A greased gear train in the right side of a welding robot's forearm needs a lid that keeps grease in and spatter out, and through which the grease can be changed. Measured from the wrist's bend axis along the forearm's centre line, the opening runs from 180 mm behind to 40 mm ahead and is up to 80 mm high; M4 threads lie on the centre line 196 mm behind, 38 mm above and below it at 156, 88 and 28 mm behind, and 28 mm above and below it 38 mm ahead. The casting's face is 91 mm high, narrows from 171 mm behind to a rounded end 212 mm behind, ends 55 mm ahead in an arc round the axis, and carries a gasket squeezed to 0.85 mm; spinning screw heads come within 1.2 mm of that face, and 1,000 lids are needed a year.

Nothing here needs depth, because the screw heads stay below the casting's face and the gasket adds 0.85 mm. A flat plate clears them by 2 mm.

I cut it by laser from 4 mm 5052 sheet, about 264 × 90 mm, narrowing at both ends with the casting. In aluminium it weighs about 0.23 kg; steel would put nearly half a kilogram more on the outstretched arm.

Nine 4.5 mm holes follow the casting's threads. No two neighbours are more than 68 mm apart, and the stiff plate presses the gasket between them.

Two M4 threads on the centre line, 155 mm behind the bend axis and 24 mm ahead of it, take the grease plugs. Grease goes in at one end of the train and pushes the old out at the other. The 4 mm plate holds the plug's whole thread, so nothing reaches in towards the screw that spins below it. Edges are tumbled, and the plate is painted.

The model, in build123d:

```python
"""Side cover. x points out of the casting, whose face is at x = 75; y runs forward along the forearm, and z up. The wrist's bend axis is at y = 680, z = 0."""

import math
from build123d import *

CLEAR = {3: 3.4, 4: 4.5, 5: 5.5, 6: 6.6, 8: 9, 10: 11}
PLATE = 4
RUBBER = (1, 0.85)  # thickness of a gasket, free and squeezed
FORK_X = (-60, 75)
SIDE_COVER_X = FORK_X[1] + RUBBER[1]
SIDES = {"+X": (1, 0, 0), "-X": (-1, 0, 0), "+Y": (0, 1, 0), "-Y": (0, -1, 0), "+Z": (0, 0, 1), "-Z": (0, 0, -1)}


def across(axis, level):
    """The sketch plane square to an axis. Its coordinates are (y, z), (x, z) or (x, y)."""
    return {"X": Plane.YZ.offset(level), "Y": Plane.XZ.offset(-level), "Z": Plane.XY.offset(level)}[axis[-1]]


def spot(side, at, level):
    """A place on a face, with its z pointing out of that side."""
    plane = across(side, level)
    return Plane(plane.from_local_coords(at), plane.x_dir, SIDES[side]).location


def both_sides(half):
    """An outline from its half below the first axis."""
    return half + [(u, -v, *r) for u, v, *r in half[::-1] if v]


def outline(corners):
    """The face inside corners (u, v) or (u, v, radius)."""
    points, edges, ends = [Vector(*c[:2]) for c in corners], [], []
    for k, (here, corner) in enumerate(zip(points, corners)):
        back, on = (points[k - 1] - here).normalized(), (points[(k + 1) % len(points)] - here).normalized()
        radius, half = (corner[2] if len(corner) > 2 else 0), math.radians(back.get_angle(on)) / 2
        leg = radius / math.tan(half)
        ends.append((here + back * leg, here + (back + on).normalized() * (radius / math.sin(half) - radius) if radius else None, here + on * leg))
    for (start, middle, end), (after, _, _) in zip(ends, ends[1:] + ends[:1]):
        if middle is not None:
            edges.append(Edge.make_three_point_arc(start, middle, end))
        if (after - end).length > 1e-6:
            edges.append(Edge.make_line(end, after))
    return Face(Wire(edges))


def prism(axis, corners, start, end):
    return Solid.extrude(across(axis, start) * outline(corners), Vector(SIDES["+" + axis[-1]]) * (end - start))


def rod(axis, d, start, end, at=(0, 0)):
    return Solid.make_cylinder(d / 2, abs(end - start), Plane(spot("+" + axis[-1], at, min(start, end))))


SIDE_COVER = both_sides([(464, 0, 14), (510, -45, 20), (715, -45, 20), (734, -16, 50)])
SIDE_COVER_SCREWS = both_sides([(484, 0), (524, -38), (592, -38), (652, -38), (718, -28)])
SIDE_COVER_PLUGS = [(525, 0), (704, 0)]


def pierce(axis, d, points, start, end):
    add([rod(axis, d, start, end, at) for at in points], mode=Mode.SUBTRACT)


x0, x1 = SIDE_COVER_X, SIDE_COVER_X + PLATE
with BuildPart() as cover:
    add(prism("X", SIDE_COVER, x0, x1))
    pierce("X", CLEAR[4], SIDE_COVER_SCREWS, x0, x1)
    pierce("X", 4, SIDE_COVER_PLUGS, x0, x1)

result = cover.part
```
